Under each motor of a spraying drone, a lower shell closes the pod round the speed controller and lets in the motor's cooling air. Datum: rotor axis at the seam, x outward along the arm, z up.

- Upper shell: meets at z = 0; 57 mm radius, with a neck 90 mm wide at x = -28 and 50 mm at x = -77. Its 2.4 mm pilot holes, 12 deep, are at (43.5, ±25) and (-33, ±40.5).
- Arm tube: 40 mm, enters at x = -77.
- Lamp lenses on both sides: 44 mm long round x = -3, reaching 12 mm below the seam. End bumper: 95 mm wide, 16 mm below it. Their rims lie inside, at 55 mm radius.
- Atomiser: 52 mm flange at z = -52, screwed up to two standoffs that end at (0, ±22, -50). Its 5 mm hose tail rises at x = -21, its lead at the centre, from the motor's cup, which is open at the top and has no drain.
- Sun, mist, daily hosing; water must drain.
- 16,000 a year.

Since the standoffs carry the atomiser, this shell is only a cover, clamped between them and the flange. ASA stands the sun, and at this number an injection mould pays. A 2 mm wall fills the gap between flange and standoffs, and suits the rims inside.

The shell is a bowl that curves in to the flat floor at z = -52. Sixteen slots of 14 x 6 mm stand in a ring of 38 mm radius, with four of 18 x 6 mm among them, about 1,600 mm² in all. They let air in and water out, and they open along the mould's pull, so no slide is needed. The ring skips the four places beside the screws.

The shorter slots start at 31 mm radius, where the inside has already risen 1.3 mm. With these alone, the last water would run through the lead's hole into the motor's cup and stay there. So the four slots on the x and y axes run in to 27 mm radius, which is 1.5 mm into the flat floor and 1 mm clear of the flange, and the lead's hole has a collar 3 mm high and 1.5 mm thick. The hose tail's hole has the same collar, since the flange shuts it from below and it would hold a puddle 2 mm deep beside the cup.

Screw heads sit in deep pockets at z = -22. A 32 mm thread-forming screw then reaches 10 mm into the upper shell. The rear bosses run out into the wall; the front pair stands free behind the bumper.

Half openings at the seam take tube, lenses and bumper. The lens openings' ends lean 3 degrees, so that the mould's steel shuts there without rubbing. The floor has holes for both screws, the hose tail and the lead.

CAD program (CadQuery, mm):

```python
"""Pod bottom."""

import math
import cadquery as cq

CLEAR = {2: 2.4, 3: 3.4, 4: 4.5}
WALL = 2
DRAFT = 1
SHUT_OFF = 3  # lean of the edges along which a mould's halves shut on each other
TUBE_D = 40
POD_R = 57
POD_BAND = 20
POD_FLOOR = -52
BAND_R = POD_R - 0.4
BOWL_OUT = [(POD_R, 0), (BAND_R, -POD_BAND, 4), (46, -33, 20), (31, POD_FLOOR, 5)]
BOWL_IN = [(POD_R - WALL, 0), (BAND_R - WALL, 0.7 - POD_BAND, 2), (44.4, -31.8, 20), (30, POD_FLOOR + WALL, 3)]
NECK_ROWS = [(-77, 25, 24), (-62, 35, 25.8), (-28, 45, 26.5)]  # x, half width, half height
SHELL_SCREWS = [(43.5, -25), (43.5, 25), (-33, -40.5), (-33, 40.5)]
VENT_ANGLES, VENT_R, VENT_SIZE = [turn for turn in range(-165, 181, 15) if abs(turn) not in (30, 135)], 38, (14, 6)
VENT_REACH = 27  # four slots run in to the flat floor, 1 clear of the atomiser's flange
LENS_X, LENS_L, LENS_H = -3, 44, 24
BUMPER_ROWS = [(24, 95, 32), (58, 86, 32), (76, 68, 30), (84, 48, 27)]  # x, width, height
POSTS = [(0, -22), (0, 22)]
FEED_X = -21
FLOOR_COLLAR_T, FLOOR_COLLAR_H = 1.5, 3  # round the holes for lead and hose tail


def slope(degrees):
    return math.tan(math.radians(degrees))


def turned(profile):
    """Revolves a profile of (radius, height) or (radius, height, fillet) corners."""
    points = [corner[:2] for corner in profile]
    sketch = cq.Sketch().polygon(points + points[:1])
    for x, y, *radius in profile:
        if radius:
            corner = cq.selectors.NearestToPointSelector((x, y, 0))
            sketch = sketch.vertices(corner).fillet(radius[0]).reset()
    return cq.Workplane("XZ").placeSketch(sketch).revolve(360, (0, 0, 0), (0, 1, 0))


def posts(places, d, root, tip, draft=DRAFT):
    """Upright bosses or cored holes, d across at the root and drafted toward the tip."""
    return (
        cq.Workplane("XY", origin=(0, 0, root))
        .pushPoints(places)
        .circle(d / 2)
        .extrude(tip - root, taper=draft)
    )


def across(corners, width):
    """A side profile (x, z), extruded evenly about y."""
    return cq.Workplane("XZ", origin=(0, width / 2, 0)).polyline(corners).close().extrude(width)


def pod_body(profile, inset):
    """The closed form of the shell: its round body and the neck that runs out to the tube."""
    level = profile[-1][1]
    sections = []
    for k, (x, wide, high) in enumerate(NECK_ROWS):
        section = cq.Workplane("YZ", origin=(x + inset * (k == 0), 0, 0)).ellipse(
            wide - inset * (0.5 if k == 0 else 1.1), high - inset, 180
        )
        sections.append(section.val())
    end = NECK_ROWS[0][0] + inset + 0.1
    lower = across([(end, 0), (end - POD_FLOOR * slope(DRAFT), POD_FLOOR), (0, POD_FLOOR), (0, 0)], 2 * POD_R)
    neck = cq.Workplane(cq.Solid.makeLoft(sections)).intersect(lower)
    return neck.union(turned([(0, 0), *profile, (0, level)]))


def lens_window(grow):
    half, high = LENS_L / 2 + grow, LENS_H / 2 + grow
    end = half - high * slope(SHUT_OFF)
    return [(LENS_X + x, z) for x, z in ((half, 0), (end, high), (-end, high), (-half, 0), (-end, -high), (end, -high))]


def pod_windows():
    """Openings on the shells' seam, for tube, lenses and bumper."""
    tube = cq.Workplane("YZ", origin=(NECK_ROWS[0][0] - 2, 0, 0)).circle((TUBE_D + 0.2) / 2).extrude(8)
    lenses = across(lens_window(0.1), 2 * POD_R + 4).edges("|Y").edges(">Z or <Z").fillet(2)
    x, wide, high = BUMPER_ROWS[0]
    bumper = cq.Workplane("YZ", origin=(x, 0, 0)).slot2D(wide, high).extrude(POD_R + 2 - x)
    return tube.union(lenses).union(bumper)


def shell_bosses(root):
    """Screw bosses: two stand behind the bumper, two run out to the wall"""
    slots = cq.Workplane("XY", origin=(0, 0, root))
    for x, y in SHELL_SCREWS[2:]:
        length = 0.12 * math.hypot(x, y) + 6.6
        slots = slots.moveTo(1.06 * x, 1.06 * y).slot2D(length, 6.6, math.degrees(math.atan2(y, x)))
    return posts(SHELL_SCREWS[:2], 6.6, root, 0, 0.6).union(slots.extrude(-root, taper=0.6))


def midway(outer, inner):
    return [tuple((a + b) / 2 for a, b in zip(p, q)) for p, q in zip(outer, inner)]


SHELL_SEAT = -22  # under the heads of the shell screws


def pod_vents():
    """A ring of slots; those on the x and y axes run in to the flat floor and drain it."""
    end = VENT_R + VENT_SIZE[0] / 2
    vents = cq.Workplane("XY", origin=(0, 0, POD_FLOOR))
    for turn in VENT_ANGLES:
        length = VENT_SIZE[0] if turn % 90 else end - VENT_REACH
        r, angle = end - length / 2, math.radians(turn)
        vents = vents.moveTo(r * math.cos(angle), r * math.sin(angle)).slot2D(length, VENT_SIZE[1], turn)
    return vents.extrude(24, taper=DRAFT)


bosses = (
    posts(SHELL_SCREWS, 9.6, -40, SHELL_SEAT + WALL, 0.6)
    .union(shell_bosses(SHELL_SEAT))
    .intersect(pod_body(midway(BOWL_OUT, BOWL_IN), WALL / 2))
)
shell = (
    pod_body(BOWL_OUT, 0)
    .cut(pod_body(BOWL_IN, WALL))
    .cut(pod_windows())
    .cut(pod_vents())
    .union(bosses)
    .cut(posts(SHELL_SCREWS, 6.4, -40, SHELL_SEAT, 0.6))
    .cut(posts(SHELL_SCREWS, 3.6, SHELL_SEAT, 0, 0.6))
    .cut(posts(POSTS, CLEAR[3], POD_FLOOR, POD_FLOOR + WALL, 0))
)
for x, d in ((0, 14), (FEED_X, 8)):  # collars keep the floor's water out of both holes
    top = POD_FLOOR + WALL + FLOOR_COLLAR_H
    shell = shell.union(posts([(x, 0)], d + 2 * FLOOR_COLLAR_T, POD_FLOOR + 1, top))
    shell = shell.cut(posts([(x, 0)], d, POD_FLOOR, top, 0.6))

result = shell
```
